A sliding air valve in a pump is pulled open by a knob on a stem. This part closes the valve's open end and takes the knob's pull. The datum is that open end.
- The valve has an M12 x 1 thread in its end, over an 11 mm bore.
- The stem is 7 mm thick and slides through freely. The knob is 10 mm across and must be caught 6 mm inside the datum.
- Outside the datum there is a round space 17.5 mm wide and, at its shortest, 4.6 mm long.
- Each pull is up to 25 N and comes as a knock, about 100 times a minute, day and night. The part must not work loose.
- Dry air; no metal.
- We need 600 a year, each screwed in with the knob already inside the valve.

The knob has to be caught 6 mm inside, so a 6 mm threaded stud does both jobs: it holds the cap, and its tip is the stop. A 7.7 mm bore clears the stem by 0.35 mm a side and leaves a ring out to the 10 mm knob. That ring has 32 mm², so 25 N presses it with 0.8 MPa before any allowance for the knock.

PEEK suits repeated dry knocks, and the part is turned from bar in one go with its thread and bore. The head is 15 mm across and only 2 mm thick, well inside the space, with two flats 13 mm apart for a spanner. Knocking can unscrew a plain thread, so epoxy locks it. The price is that cap, valve and stem are changed as a set.

CAD program (CadQuery, mm):

```python
"""Canister cap."""

from math import copysign
import cadquery as cq

M12 = (12, 1)  # d, pitch
EDGE = 0.5
NECK_W = 4.5
CAP_D, CAP_AF, CAP_T, CAP_STUD, CAP_BORE = 15, 13, 2, 6, 7.7


def relief(thread):
    """Width and depth of the groove in which an outside thread ends."""
    d, pitch = thread
    return min(round(2 * pitch), NECK_W), round(0.8 * pitch, 1)


def stud(thread, tip, shoulder=0):
    """Outline (radius, z) of an outside thread, from its chamfered tip to its relief."""
    (width, depth), r, way = relief(thread), thread[0] / 2, 1 if shoulder > tip else -1
    neck = shoulder - way * width
    return [(r - depth, tip), (r, tip + way * depth), (r, neck), (r - depth, neck), (r - depth, shoulder)]


def drum(d, z0, z1, edge=EDGE):
    """Outline of a cylinder whose edge at z1 is broken."""
    return [(d / 2, z0), (d / 2, z1 - copysign(edge, z1 - z0)), (d / 2 - edge, z1)]


def section(outline, bore=0):
    """The half section between an outline and a bore, to be revolved."""
    points = [(bore / 2, outline[0][1]), *outline, (bore / 2, outline[-1][1])]
    return cq.Workplane("XZ").polyline(points).close()


def flats(across, z0, z1):
    return (
        cq.Workplane("XY", origin=(0, 0, z0))
        .pushPoints([(across, 0), (-across, 0)])
        .rect(across, 2 * across)
        .extrude(z1 - z0)
    )


CANISTER_CAP = stud(M12, -CAP_STUD) + drum(CAP_D, 0, CAP_T)

cap = (
    section(CANISTER_CAP, CAP_BORE)
    .revolve(360, (0, 0, 0), (0, 1, 0))
    .cut(flats(CAP_AF, 0, CAP_T))
)

result = cap
```
